Six equal posts hold an analyser's base plate above its floor. The plate carries needles and optics, so it must stay level and must not sway when someone touches the machine.

- Datum: the floor's top face. The plate's underside is parallel to it, 213 above.
- The floor is 2 mm steel sheet, the plate 10 mm aluminium. Each has a 5.5 mm hole on the post's axis.
- An M5 screw enters 13.8 deep from below and another 10 deep from above.
- Load: the machine weighs 85 kg. Assume that two posts carry it all when it is set down unevenly, so 420 N each.
- A 100 N push on the plate's edge should move it less than 0.2 mm with all six posts in place.
- Hoses and leads pass close by; keep within 25 mm across.
- Dry cabinet, occasional damp.
- Yearly need: 1,800.

Sway sets the diameter, not weight. With both ends clamped, a 16 mm aluminium bar 213 long resists sideways motion with 12 x 69,000 x 3,217 / 213³ = 276 N/mm. Six give about 1,650 N/mm, so 100 N moves the plate 0.06 mm. Real joints are softer, which uses some of the margin. A 10 mm bar would have 15 % of that stiffness and move 0.4 mm.

The floor is the soft joint: 2 mm sheet tilts under the post. If it gave no hold at all, each post would keep a quarter of its stiffness, 69 N/mm, and 100 N would move the plate 0.24 mm, which is 0.04 too much. So the 16 mm bar as drawn is not sure to pass. Change it to 20 mm before it is made: that moves 0.10 mm even on such a floor, and stays within 25 across.

Under 420 N the compressive stress is only about 2 MPa.

The post is plain 6061 bar, stock diameter, with both ends faced on a lathe. Facing matters: it sets equal lengths, which keep the plate level, and square ends, which do the clamping. The material needs no coating in a dry cabinet.

Each end has an M5 thread 16 deep. The deeper screw enters 13.8, so it clamps before it reaches the bottom. Both ends are alike, and the post cannot be fitted upside down.

The model, in CadQuery:

```python
"""Frame post."""

import cadquery as cq

SHEET = 2  # the floor's thickness

FLOOR = 15
FLOOR_TOP = FLOOR + SHEET
PLATE_LOW = 230
POST_D = 16


def post(length, thread, deep):
    bar = cq.Workplane("XY").circle(POST_D / 2).extrude(length)
    bar = bar.cut(cq.Workplane("XY").circle(thread / 2).extrude(deep))
    return bar.cut(cq.Workplane("XY").workplane(offset=length - deep).circle(thread / 2).extrude(deep))


POST_THREAD = (5, 16)

result = post(PLATE_LOW - FLOOR_TOP, *POST_THREAD)
```
